Two aluminium columns behind a robot's goods bay need bracing against sideways sway, and the radio unit needs a home there too. One part should do both.

Take the middle of the lower screw pair as origin. M4 screws come through the columns from the front at (±100, 0) and (±100, 280); nobody can hold a nut behind them once the bay is assembled. The columns are 20 mm wide. The radio goes on the rear face, centred at (0, 50), with M3 screws on 116 x 50 mm. Its three stub antennas rise from height 85 to 195, within 37 mm of the middle. A screwdriver must reach two screws ahead of the part at (±46, 102.5). A cable trunk runs up the front side at x = -62 and is tied at heights 100 and 274, on stick-on feet 19 mm square. Dry, indoors, 2,000 a year.

Sway is a shear load, and a flat sheet fixed at four corners carries it directly. So this is a 3 mm S235 plate, 220 x 304 mm, laser-cut, tapped in a jig and zinc-plated, without a bend.

The four corner holes are 5.4 mm for self-clinching M4 nuts, pressed in before assembly, so nothing has to be held from behind. The radio's M3 holes are tapped straight into the sheet; 3 mm gives six turns of thread.

A steel sheet close behind antennas spoils their reach. A 140 x 130 mm window between heights 125 and 255 frees their upper 70 mm, and it also takes off 0.4 kg. The metal left above and below it is where the two cable-tie feet stick.

Two 9 mm holes at (±46, 102.5) let the screwdriver through.

The model, in CadQuery:

```python
"""Back plate. Braces the rear uprights and carries the radio. The middle of the lower screw pair lies at (0, 370) here; y points up, and the rear face is at z = 0."""

import cadquery as cq

UPRIGHT_SIDE = 20
PRESSED = {3: 4.2, 4: 5.4}  # holes for self-clinching nuts and standoffs


def both(x, *rest):
    """A place and its mirror image across the middle."""
    return [(x, *rest), (-x, *rest)]


def grid(centre, dx, dy):
    """The four corners of a hole pattern."""
    return [(centre[0] + i * dx / 2, centre[1] + j * dy / 2) for i in (-1, 1) for j in (-1, 1)]


REAR_UPRIGHTS = both(100, 165)
SHELF_Z = 482
SHELF_SKIN = 3
SHELF_RIM = 4
SHELF_SCREW_X = 46
LINER_SCREWS = [(x, z) for z in (370, 650) for x, _ in REAR_UPRIGHTS]
BACK_PLATE_T = 3
ROUTER_Z, ROUTER_PITCH = 420, (116, 50)
SHELF_TOP = SHELF_Z - SHELF_RIM
SHELF_UNDER = SHELF_TOP - SHELF_SKIN
SHELF_SCREW_Z = SHELF_UNDER - 2.5

(x, low), (_, high) = LINER_SCREWS[0], LINER_SCREWS[-1]
window = (
    cq.Workplane("XY", origin=(0, high - 90, 0))
    .rect(140, 130)
    .extrude(BACK_PLATE_T)
    .edges("|Z")
    .fillet(15)
)
plate = (
    cq.Workplane("XY", origin=(0, (low + high) / 2, 0))
    .rect(2 * x + UPRIGHT_SIDE, high - low + 24)
    .extrude(BACK_PLATE_T)
    .edges("|Z")
    .fillet(5)
    .cut(window)
)
for d, places in (
    (PRESSED[4], LINER_SCREWS),
    (3, grid((0, ROUTER_Z), *ROUTER_PITCH)),
    (9, both(SHELF_SCREW_X, SHELF_SCREW_Z)),  # for the driver
):
    plate = plate.cut(cq.Workplane("XY").pushPoints(places).circle(d / 2).extrude(BACK_PLATE_T))

result = plate
```
